Lower half of the case for a small video camera that hangs under a toy quadcopter. Datum: the joint with the upper half, z = 0, y = 0 at the front, x = 0 in the middle; mm.

The upper half's rim is 26 × 46, and that half alone is fixed to the aircraft. It has two bosses at (±8.5, 17) ending at z = −1.2, for thread-forming screws, 1.7 × 7, from below.

Inside go:
- a lens module 8 × 8, from y = 4.5 to 8.5, centred on z = 0, with a 7 mm barrel through the front; both halves share in holding it
- a recorder board 22 × 31.5 × 1 with corners rounded to 2, from y = 13, underside at z = −2.2, clamped by the same screws
- a memory card 11 × 1, centred on z = −0.3, that leaves through the rear
- three 0.7 mm wires through the side at x = +13, y = 12.

The whole camera may weigh 20 g. The ground is 39.5 below the joint. Yearly number: 50,000.

Two screws have to close the case and hold the board, so their posts do both jobs. They rise from the floor to z = −2.2 and pinch the board against the upper half's bosses. The heads sink into wells up to z = −3.2, so a 7 mm screw reaches well into the upper half and nothing sticks out below. A low rib supports the board's rear end, where the card is pushed in.

The shell is a tray 7 mm deep with 1 mm walls and rounded edges. That keeps it light and well clear of the ground.

At the front, a cradle takes the lower half of the lens module with 0.05 mm of play at the sides and below, and 0.1 mm at front and back. Closing the case keeps the lens in but doesn't clamp it: with the same 0.05 mm above, the cradle alone would let it rattle 0.1 mm up and down and blur the picture in flight. So a soft foam pad, 3 × 3.5 × 3 mm, lies loose in the well, 3.5 × 4 mm, at each side of the rib under the module. With the lens up against the upper half, 2.05 mm of height is left there. That keeps the pads squeezed by 0.95 mm, and they hold the lens up, still without glue. I choose cellular polyurethane that presses with at least 0.03 N/mm² at that squeeze: on 2 × 3 × 3.5 = 21 mm² that makes 0.6 N, some 60 times the weight of a 1 g module, so friction holds it sideways and lengthways too. The barrel, card and wires leave through notches in the rim, not holes. Everything therefore opens along z and needs no slides.

I mould it in ABS, which is tough enough for knocks at this wall thickness.

The model, in FreeCAD:

```python
"""Camera bottom."""

import math
import FreeCAD as App
import Part
from FreeCAD import Vector

THIN = 1.0
DRAFT = 1.0
PLAY = 0.1
CLEAR = 1.9
BOSS = 3.4
CAMERA = (26, 46, 14)
CAMERA_CORNER = 4
CAMERA_SCREW = (8.5, 17)
BARREL_D, SENSOR, RECORDER, RECORDER_Y, RECORDER_Z = 7, (8, 4), (22, 31.5, 1), 13, -2.2
CARD = (11, 15, 1)
CARD_Z = RECORDER_Z + RECORDER[2] + 0.4
CAMERA_LEAD_Y, CAMERA_WELL_Z = 12, RECORDER_Z - THIN
SIDES = (-1, 1)


def lean(height, angle=DRAFT):
    return abs(height) * math.tan(math.radians(angle))


def post(d, root, tip, at=(0, 0), draft=0.6):
    """A round boss or core pin from z = root to z = tip, d across at its tip."""
    base, axis = Vector(*at, root), Vector(0, 0, tip - root)
    if not draft:
        return Part.makeCylinder(d / 2, abs(tip - root), base, axis)
    return Part.makeCone(d / 2 + lean(tip - root, draft), d / 2, abs(tip - root), base, axis)


def outline(xs, ys, z, corner=0, more=0):
    """A rectangle at height z, grown by more on every side, with round corners if asked."""
    x0, x1 = min(xs) - more, max(xs) + more
    y0, y1 = min(ys) - more, max(ys) + more
    if not corner:
        return Part.makePolygon([Vector(x, y, z) for x, y in ((x0, y0), (x1, y0), (x1, y1), (x0, y1), (x0, y0))])
    r = corner + more
    k = r * (1 - math.sqrt(0.5))
    # Start, middle and end of each corner's arc, counterclockwise
    corners = [
        [Vector(x1 - r, y0, z), Vector(x1 - k, y0 + k, z), Vector(x1, y0 + r, z)],
        [Vector(x1, y1 - r, z), Vector(x1 - k, y1 - k, z), Vector(x1 - r, y1, z)],
        [Vector(x0 + r, y1, z), Vector(x0 + k, y1 - k, z), Vector(x0, y1 - r, z)],
        [Vector(x0, y0 + r, z), Vector(x0 + k, y0 + k, z), Vector(x0 + r, y0, z)],
    ]
    edges = []
    for i, arc in enumerate(corners):
        edges.append(Part.LineSegment(corners[i - 1][2], arc[0]).toShape())
        edges.append(Part.Arc(*arc).toShape())
    return Part.Wire(edges)


def pad(xs, ys, root, tip, corner=0, draft=0.6):
    """A drafted rib, pad or window from z = root to z = tip, of the size xs, ys at its tip."""
    more = lean(tip - root, draft)
    return Part.makeLoft([outline(xs, ys, root, corner, more), outline(xs, ys, tip, corner)], True, True)


def span(size, middle=0):
    return (middle - size / 2, middle + size / 2)


def camera_body(side, inset=0.0):
    end = side * (CAMERA[2] / 2 - inset)
    body = pad(span(CAMERA[0] - 2 * inset), (inset, CAMERA[1] - inset), 0, end, CAMERA_CORNER - inset, draft=DRAFT)
    return body.makeFillet(2 - inset, [e for e in body.Edges if abs(e.CenterOfMass.z - end) < 1e-4])


def camera_notches(side):
    """For the lens barrel, the card and, in the lower half, the lead."""
    barrel = Part.makeCylinder(BARREL_D / 2 + PLAY, 6, Vector(0, 5, 0), Vector(0, -1, 0))
    card = pad(span(CARD[0] + 0.6), span(4, CAMERA[1]), -side, CARD_Z + CARD[2] / 2 + side * (CARD[2] / 2 + 0.2), draft=5)
    return [barrel, card] + [pad(span(4, CAMERA[0] / 2), span(2.6, CAMERA_LEAD_Y), 1, -1.2, draft=5)] * (side < 0)


def camera_half(side):
    """A tray with a cradle that takes half of the lens module, with a little play."""
    roof = side * (CAMERA[2] / 2 - THIN)
    sensor_y = (4.4, 4.6 + SENSOR[1])
    half = camera_body(side).cut(camera_body(side, THIN))
    half = half.fuse(pad(span(SENSOR[0] + 2.5), (sensor_y[0] - 1.2, sensor_y[1] + 1.2), roof, side * 1.2)).removeSplitter()
    half = half.cut(pad(span(SENSOR[0] + 0.1), sensor_y, 0, side * (SENSOR[0] / 2 + 0.05)))
    # Wells beside the rib; in the lower half each takes a loose foam pad, 3 x 3.5 x 3, that presses the lens up
    half = half.cut([pad((hand * THIN / 2, hand * SENSOR[0] / 2), span(SENSOR[1], sum(sensor_y) / 2), 0, roof) for hand in SIDES])
    half = half.removeSplitter()
    return half.cut(camera_notches(side)).removeSplitter()


def camera_screws():
    return [(side * CAMERA_SCREW[0], CAMERA_SCREW[1]) for side in SIDES]


floor = THIN - CAMERA[2] / 2
bottom = camera_half(-1)
bottom = bottom.fuse([post(BOSS + 2, floor - THIN / 2, RECORDER_Z, at) for at in camera_screws()]).removeSplitter()
bottom = bottom.fuse(pad(span(RECORDER[0] - 4), span(1.2, RECORDER_Y + RECORDER[1] - 3), floor, RECORDER_Z)).removeSplitter()
bottom = bottom.cut([post(BOSS + 0.1, floor - 2, CAMERA_WELL_Z, at) for at in camera_screws()] + [post(CLEAR, floor, 0, at, 0) for at in camera_screws()])

result = bottom.removeSplitter()
Part.show(result)
```
